Close the electrical bay at the tail of a radio-driven cooler, and carry its electrics on the door. Measure across from the middle, positive to the right as you face the tail, and up from the floor.

The opening runs to ±104 and from 121 to 371, with 8 mm corners. M4 rivet nuts sit at (±113, 140) and (±113, 356), with flanges 1 mm proud of the tail. A sponge strip, 4 wide and 3 thick, runs over the top and down both sides and should be squeezed to 2; the bottom stays open, so that water runs out.

On the inside go two weatherproof 62 mm square speakers at (±69, 334), screws 52 apart; a 180 × 58 board at (0, 270) and a 62 × 58 one at (0, 334), screws 4.5 in from the edges at the corners, and on the long board also midway along both long edges; and a fuse at (90, 195), screws 42 apart upright. The battery's back, 151 wide and up to height 235, stands 7 mm inside the tail's face.

Battery gas and motor heat must get out, and rain must stay out. 2,000 a year.

With twenty screw bosses, grilles and vents on one plate, this is an injection moulding. ABS is stiff and holds tapping screws well. The plate is 242 × 264 mm and 3 mm thick.

Pads 1 mm high land on the rivet nuts' flanges. Together they hold the plate 2 mm off the tail, so the strip is squeezed by a third once the screws are snug. 0.5 N m is enough: at 2 N m each would pull about 2.5 kN and crush the ABS under its head.

A lip enters the opening with 0.8 mm of clearance and stiffens the plate. It is 16 mm deep at the top but only 7 at the bottom, because the battery stands 9 mm behind the plate. Two low ribs cross there.

Air enters through slots near the bottom, below the fuse and the boards, and leaves by four louvres high up. Each louvre's floor rises nearly 7 mm on its way in, so rain runs back out. Bosses 9 mm high carry the boards clear of the louvres' blades.

Behind each speaker's grille is a ring on which the speaker sits. Undrained, it would hold rain 4 mm deep, up to the lowest slot, and a dry joint would let that seep onto the long board underneath. So a notch runs from the lowest slot down to height 307, about half a millimetre above the ring's floor. It is 8 mm wide, because water can bridge a narrow one. Each speaker is set on an unbroken bead of neutral silicone along its ring and screwed down while the bead is wet; it holds back what the notch leaves. Rain blown in through the bottom slots falls to the bay's floor, which has a drain.

The part in CadQuery (millimetres):

```python
"""Access panel. x runs across from the middle, y up from the floor, and z out of the tail from the plate's inner face.
In the names of sizes, Y means across and Z means up."""

import math
import cadquery as cq

DRAFT, BORE_DRAFT, LEAD_IN = 1, 0.6, 0.4
M4_HOLE = 4.8
PILOT = 2.3
WINDOW_Y, WINDOW_ZS, WINDOW_R = 104, (121, 371), 8
PANEL_Y, PANEL_ZS, PANEL_T, PANEL_RIB_ZS, PANEL_RIB_H, SEAT_H = 121, (117, 381), 3, (160, 232), 4, 9
PANEL_PAD, PANEL_LIP, PANEL_SILL = 1, 16, 7  # the lip is lower along the bottom, where the battery stands
PANEL_SCREWS = [(side * 113, z) for side in (-1, 1) for z in (140, 356)]
SPEAKER_Y, SPEAKER_Z, SPEAKER_SIZE, SPEAKER_PITCH = 69, 334, 62, 52
GRILLE_R, GRILLE_PITCH, GRILLE_SLOT = 25, 5.5, 2.5
GRILLE_DRAIN_W, GRILLE_DRAIN_Z = 8, 307  # the notch under each grille, and its lower edge
VENTS = [(-50, 141, 70, 4), (50, 141, 70, 4)]  # across, up, length and number of slots
LOUVRE_ZS, LOUVRE_W, LOUVRE_H, LOUVRE_DEPTH, LOUVRE_T = (316, 328, 340, 352), 36, 6, 3, 2
BOARD_INSET = 4.5
BOARD_SPAN = 100
CONTROLLER_SIZE, CONTROLLER_Z = (180, 58), 270
AMPLIFIER_SIZE, AMPLIFIER_Z = (62, 58), SPEAKER_Z
BREAKER_Y, BREAKER_Z, BREAKER_PITCH = 90, 195, 42


def slope(angle):
    return math.tan(math.radians(angle))


def prism(section):
    """A section (y, z) extended across the whole panel."""
    return cq.Workplane("YZ").polyline(section).close().extrude(PANEL_Y, both=True)


def turned(points):
    """A solid turned about z from an outline (r, z)."""
    return cq.Workplane("XZ").polyline(points).close().revolve(360, (0, 0, 0), (0, 1, 0))


def post(r, z0, z1, angle=DRAFT):
    """A round boss or core pin that has radius r at z1 and grows toward z0."""
    return turned([(0, z0), (r + abs(z1 - z0) * slope(angle), z0), (r, z1), (0, z1)])


def bore_side(d, mouth, end):
    """The side of a moulded hole, from its lead-in to where it has diameter d."""
    r = d / 2 + abs(end - mouth) * slope(BORE_DRAFT)
    return [(r + LEAD_IN, mouth), (r, mouth + math.copysign(LEAD_IN, end - mouth)), (d / 2, end)]


def core_pin(d, mouth, end):
    return turned([(0, mouth), *bore_side(d, mouth, end), (0, end)])


def tapered(half, ys, z0, z1, angle=DRAFT, by=0, radius=0):
    """A rectangle at z0, moved inward if wanted, that narrows by the draft on its way to z1."""
    solid = (
        cq.Workplane("XY", origin=(0, (ys[0] + ys[1]) / 2, z0))
        .rect(2 * (half - by), ys[1] - ys[0] - 2 * by)
        .extrude(z1 - z0, taper=angle)
    )
    return solid.edges("not #Z").fillet(radius) if radius else solid


def placed(solid, points):
    """Copies of a solid at points (x, y)."""
    shape = solid.val()
    return cq.Workplane("XY").pushPoints(points).eachpoint(lambda loc: shape.moved(loc))


def corners(y, z, size, inward=0):
    return [(y + a * (size[0] / 2 - inward), z + b * (size[1] / 2 - inward)) for a in (-1, 1) for b in (-1, 1)]


def board_holes(size, z=0):
    holes = corners(0, z, size, BOARD_INSET)
    return holes + [(0, up) for _, up in holes[:2] if size[0] > BOARD_SPAN]


SPEAKERS = [(side * SPEAKER_Y, SPEAKER_Z) for side in (-1, 1)]
SPEAKER_SCREWS = [at for y, z in SPEAKERS for at in corners(y, z, (SPEAKER_PITCH, SPEAKER_PITCH))]
BOARD_SCREWS = [*board_holes(CONTROLLER_SIZE, CONTROLLER_Z), *board_holes(AMPLIFIER_SIZE, AMPLIFIER_Z)]
BREAKER_SCREWS = [(BREAKER_Y, BREAKER_Z + side * BREAKER_PITCH / 2) for side in (-1, 1)]


def louvre_mouth():
    """The upper edge of a louvre's pocket, from the panel's face to the blade's tip: height and depth. The mould's halves meet on it."""
    return [(LOUVRE_H / 2 + z * slope(6), z) for z in (PANEL_T, -LOUVRE_DEPTH)]


def louvre(wall=0):
    """The pocket of a louvre, whose floor rises inward and sheds water; with wall, the blade and cheeks round it."""
    top, tip = louvre_mouth()
    if wall:
        back = tip[1] - wall
        section = [(-LOUVRE_H / 2 - wall / 2, 0), (tip[0] - wall / 2, back), (tip[0] - wall * slope(6), back), (LOUVRE_H / 2, 0)]
    else:
        section = [(-LOUVRE_H / 2 - 1, PANEL_T), (-LOUVRE_H / 2, PANEL_T / 2), tip, top]
    form = tapered(LOUVRE_W / 2 + wall, (-2 * LOUVRE_H, 2 * LOUVRE_H), PANEL_T, -SEAT_H, 2)
    return form.intersect(prism(section))


panel = tapered(PANEL_Y, PANEL_ZS, 0, PANEL_T, 2, radius=WINDOW_R)

# lip that enters the body's window, and ribs across it
panel = (
    panel.union(tapered(WINDOW_Y, WINDOW_ZS, 0, -PANEL_LIP, by=0.8, radius=WINDOW_R))
    .cut(tapered(WINDOW_Y, WINDOW_ZS, -PANEL_LIP, 0, by=2.4, radius=WINDOW_R - 1.6))
    .cut(prism([(0, -PANEL_SILL), (PANEL_RIB_ZS[0], -PANEL_SILL), (PANEL_RIB_ZS[1], -2 * PANEL_LIP), (0, -2 * PANEL_LIP)]))
)
for z in PANEL_RIB_ZS:
    panel = panel.union(tapered(WINDOW_Y - 1.5, (z - 0.8, z + 0.8), 0, -PANEL_RIB_H))

# air enters by the vents, below the fuse and the boards, and takes the battery's gas and the motors' heat out through the louvres
louvres = [(0, z) for z in LOUVRE_ZS]
panel = panel.union(placed(louvre(LOUVRE_T), louvres)).cut(placed(louvre(), louvres))

# speaker seats, grilles and vents; each speaker is bedded on its seat in neutral silicone
panel = (
    panel.union(placed(post(SPEAKER_SIZE / 2 - 2, 0, -SEAT_H), SPEAKERS))
    .cut(placed(post(SPEAKER_SIZE / 2 - 3.6, -SEAT_H, 0), SPEAKERS))
)
for k in range(-4, 5):
    panel = panel.cut(
        cq.Workplane("XY")
        .pushPoints([(y, z + k * GRILLE_PITCH) for y, z in SPEAKERS])
        .slot2D(2 * math.sqrt(GRILLE_R ** 2 - (k * GRILLE_PITCH) ** 2), GRILLE_SLOT)
        .extrude(PANEL_T)
    )
# notches from the lowest slots, which drain the speaker seats
drain_top = SPEAKER_Z - 4 * GRILLE_PITCH
panel = panel.cut(
    cq.Workplane("XY")
    .pushPoints([(y, (GRILLE_DRAIN_Z + drain_top) / 2) for y, _ in SPEAKERS])
    .rect(GRILLE_DRAIN_W, drain_top - GRILLE_DRAIN_Z)
    .extrude(PANEL_T)
)
for y, z, length, count in VENTS:
    panel = panel.cut(
        cq.Workplane("XY", origin=(y, z, 0))
        .rarray(1, GRILLE_PITCH, 1, count)
        .slot2D(length, GRILLE_SLOT)
        .extrude(PANEL_T)
    )

# bosses for speakers, boards and breaker
screws = [*SPEAKER_SCREWS, *BOARD_SCREWS, *BREAKER_SCREWS]
panel = panel.union(placed(post(3, 0, -SEAT_H), screws)).cut(placed(core_pin(PILOT - 0.1, -SEAT_H, 0), screws))

# pads that land on the rivet nuts and set the seal's squeeze
panel = (
    panel.union(placed(post(4.3, 0, -PANEL_PAD), PANEL_SCREWS))
    .cut(cq.Workplane("XY").pushPoints(PANEL_SCREWS).circle(M4_HOLE / 2).extrude(2 * PANEL_T, both=True))
)

result = panel
```
